A survey sonar hangs on a pole that can swing 50 degrees aft when ice hits it. Design the pole's upper end. Sea water and spray; 4 a year.

Datum: the pivot, x forward, y up, with the pole at rest.
- Pivot: a fixed sleeve, 15.9 mm across and 58.5 mm long. Two bought bushes run on it, 18 mm outside and 12 mm long, each with a rim 24 mm across and 1 mm thick.
- Pole: a 50 mm aluminium tube, welded on, its axis through the pivot and leaning 30 degrees aft of straight down. It starts 40 mm from the pivot.
- Above: a fixed plate, 8 mm thick, with its underside at y = 22, cleared to radius 25 about the pivot. It stops the swing at both ends. At rest an M10 stop screw at x = 48 bears up on it.
- 19 mm to port of that screw, a 12 mm proximity switch looks down from y = 9.5 for metal 1.5 mm away.

A spring holds the pole on its stop with 110 N m.

All the functions lie in one profile, so I mill that profile from a 6061 block, which welds to the pole, and drill the rest after welding.

The head is 56 mm wide: with two 1 mm rims it leaves 0.5 mm of float on the sleeve. A bore of 18 mm takes both bushes in line, with 13 mm of metal round it.

The foot is a flat of about 56 x 56 mm, square to the pole, which leaves some 3 mm round the tube for the weld. The aft flank is a flat 22 mm from the pivot. Swung back 50 degrees, it lies level against the plate and stops the pole over an area, not on an edge.

Forward, a nose carries the M10 thread, 22 mm long. The stop sees 110 / 0.048 = 2,290 N. At the nose's root, 18 mm back, that gives about 9 MPa. The nose's top is at y = 8, where it serves as the switch's target.

CAD program (CadQuery, mm):

```python
"""Pole head. About the pivot, x forward and y up. The pole is welded to its foot; swung right back, its aft flank lies on the fixed plate above."""

import math
import cadquery as cq

SIDES = (-1, 1)  # the foot's aft and forward edges


def cos(angle):
    return math.cos(math.radians(angle))


def sin(angle):
    return math.sin(math.radians(angle))


def polar(radius, angle, centre=(0, 0)):
    return centre[0] + radius * cos(angle), centre[1] + radius * sin(angle)


SWING = 50
POLE_RAKE = 30
POLE_HEAD_W, POLE_HEAD_R, POLE_HEAD_FOOT, POLE_HEAD_FILLET = 56, 22, 40, 8
NOSE_ROOT, NOSE_X, NOSE_BOTTOM, NOSE_TOP = 30, 60, -14, 8  # the head's nose, ahead of the pivot
HOME_X = 48
HOME_SCREW = 10
SWING_BUSH = (18, 12, 24, 1, 16)  # seat, length, rim, its thickness, bore

flank, down = 90 + SWING, -90 - POLE_RAKE
half = (POLE_HEAD_R - POLE_HEAD_FOOT * cos(flank - down)) / sin(down - flank)
foot = [polar(half, down + way * 90, polar(POLE_HEAD_FOOT, down)) for way in SIDES]
nose_start = (math.sqrt(POLE_HEAD_R**2 - NOSE_TOP**2), NOSE_TOP)

part = (
    cq.Workplane("XY")
    .moveTo(*polar(POLE_HEAD_R, flank))
    .lineTo(*foot[0])
    .lineTo(*foot[1])
    .lineTo(NOSE_ROOT, NOSE_BOTTOM)
    .lineTo(NOSE_X, NOSE_BOTTOM)
    .lineTo(NOSE_X, NOSE_TOP)
    .lineTo(*nose_start)
    .threePointArc((0, POLE_HEAD_R), polar(POLE_HEAD_R, flank))
    .close()
    .extrude(POLE_HEAD_W / 2, both=True)
)
part = (
    part.edges("|Z")
    .filter(lambda e: math.hypot(e.Center().x, e.Center().y) > POLE_HEAD_FOOT)
    .fillet(1.5)
)
part = (
    part.edges("|Z")
    .filter(lambda e: 0 < e.Center().x <= NOSE_ROOT + 0.01 and e.Center().y >= NOSE_BOTTOM - 0.01)
    .fillet(POLE_HEAD_FILLET)
)

swing_seat = cq.Workplane("XY").circle(SWING_BUSH[0] / 2).extrude(POLE_HEAD_W, both=True)
home_thread = (
    cq.Workplane("XZ", origin=(HOME_X, NOSE_TOP, 0))
    .circle(HOME_SCREW / 2)
    .extrude(NOSE_TOP - NOSE_BOTTOM)
)

result = part.cut(swing_seat).cut(home_thread)
```
